- Steadies a small helicopter's tail and must meet the ground before the tail propeller does.
- Datum: the tail motor's axis at the boom's axis; x forward along the boom, z up.
- Propeller: 40 mm across, centred on the datum, on the right of the fin.
- Boom: 5 mm round tube along x, with its axis in the fin's middle plane. It is bare from x 15.6 forward; behind that it sits in a round socket, 7.2 mm across, which the fin must clear. The fin goes on from the left.
- Mounting: two plates on the right, with 1.4 mm screws at x 13.8, z 8 and x 14.4, z -6.
- The ground lies 56 mm below the datum when the craft stands level.
- Worst knock: 1.2 N sideways at the lowest point, the craft's own weight.
- It is seen from afar, so colour matters. 20,000 a year.

The lower tip sets the shape. It ends 39.5 mm below the motor's axis, 19.5 mm below the propeller's sweep, and almost straight under the axis. A dropped tail therefore lands on the fin.

The fin is a flat plate of 1.2 mm, moulded in coloured ABS and drawn across its plane. Three windows save mass at the far end of the boom. The worst section for a sideways knock is level with the upper of the two lower windows, where the lower screw's hole also cuts the plate and about 7.0 mm of width remains. There 1.2 N acting 33.5 mm away gives 40 N mm, or about 24 MPa, somewhat over half of what ABS bears.

Two screws alone would leave the front edge free to flap. So a half-round saddle, 16 mm long with a 1 mm wall, lies against the boom's left side. It is open to the right, which lets the fin go on from the left after the boom is fitted. It therefore stops the edge only from swinging right; to the left, the two screws are still alone. So the saddle must also be bonded to the boom, with a drop of thin cyanoacrylate once the screws are in.

The model, in CadQuery:

```python
"""Tail fin."""

import cadquery as cq

CLEAR_D = 1.5
BOOM_D = 5
FIN_T = 1.2
FIN_SCREWS = ((13.8, 8), (14.4, -6))
FIN_SADDLE = (15.8, 32)


def plate(corners):
    """A plate of the fin's thickness in (x, z); a corner (a, b, r) is rounded."""
    body = cq.Workplane("XZ").polyline([c[:2] for c in corners]).close().extrude(FIN_T / 2, both=True)
    for c in corners:
        if len(c) > 2:
            body = body.edges("|Y").edges(cq.selectors.NearestToPointSelector((c[0], 0, c[1]))).fillet(c[2])
    return body


x0, x1 = FIN_SADDLE
mid = (x0 + x1) / 2

fin = plate([(x0, 0), (x0, 4), (12.2, 6.4), (11.8, 12.6, 0.5), (16, 13.4, 1), (22, 10.2, 3), (28.5, 3.6), (x1, 3), (x1, -3), (30.5, -3.8), (8.9, -39.5, 0.5), (2.3, -39.5, 0.4), (3, -36.6, 0.4), (5.9, -35.9), (8.2, -28.4), (7.6, -28), (12.6, -8.5), (12.6, -4.2), (x0, -3.9)])
for window in ([(17.8, -5.5), (26, -5.5), (21.3, -13.3), (15.6, -13.3)], [(14, -16.4), (19.5, -16.4), (13.1, -27), (11, -27)], [(17.6, 10), (24.6, 5), (18.6, 5)]):
    fin = fin.cut(plate([(*c, 0.5) for c in window]))

# Saddle on the boom's left side
fin = (
    fin.union(cq.Workplane("YZ", origin=(x0, 0, 0)).circle(BOOM_D / 2 + 1).extrude(x1 - x0))
    .cut(cq.Workplane("XZ", origin=(mid, -FIN_T / 2, 0)).rect(x1 - x0 + 2, 10).extrude(5))
    .cut(cq.Workplane("YZ", origin=(x0, 0, 0)).circle(BOOM_D / 2 + 0.02).extrude(x1 - x0))
    .cut(cq.Workplane("XZ", origin=(mid, 0, 0)).rect(x1 - x0, BOOM_D + 0.04).extrude(1))
    .cut(cq.Workplane("XZ").pushPoints(FIN_SCREWS).circle(CLEAR_D / 2).extrude(FIN_T, both=True))
)

result = fin
```
